A welding gantry drags its supply cables along a floor bed in a plastic chain. Two rollers beside the bed carry the chain's upper run. This part holds one roller on the bed.

- Bed: its top flange is 15 mm thick, with the upper face 340 mm above the floor and a straight vertical edge.
- Roller: axis level, square to that edge, 375 mm above the floor. It has an M12 stud with 15 mm of thread and a 24 mm shoulder. The roller is 130 mm long.
- Load: 2 m of chain and cables at 5 kg/m, about 100 N, at the roller's middle.
- Indoors, with welding spatter and dust.
- 40 a year.

The roller's axis lies 35 mm above the bed, so something has to stand up from the flange's edge. A piece of S235 flat bar, 80 × 15 mm, sawn 70 mm long and welded to the edge, does that without a bend.

It laps the full 15 mm of the flange and rises 55 mm above it. The hole sits 20 mm below the top, which leaves 8 mm of plate above the roller's 24 mm shoulder.

The thickness follows the stud: 15 mm of thread fills 15 mm of plate, so no nut is needed behind it. Strength does not decide anything. 100 N at 65 mm is 6.5 Nm, and 80 × 15 mm has a section modulus of 3000 mm³, which gives about 2 MPa.

CAD program (CadQuery, mm):

```python
"""Support plate. y is the height above the floor; the face on z = 0 lies against the flange's edge."""

import cadquery as cq

PAD_T = 10
FLANGE_T = 15
WEB_H = 300
SOLE_TOP = PAD_T + FLANGE_T
BED_H = SOLE_TOP + WEB_H + FLANGE_T
SUPPORT_Z = 375
SUPPORT_PLATE = (80, 70, 15)

w, h, t = SUPPORT_PLATE
result = (
    cq.Workplane("XY", origin=(0, BED_H - FLANGE_T, 0))
    .box(w, h, t, centered=(True, False, False))
    .faces(">Z")
    .workplane(origin=(0, SUPPORT_Z, t))
    .hole(12)
)
```
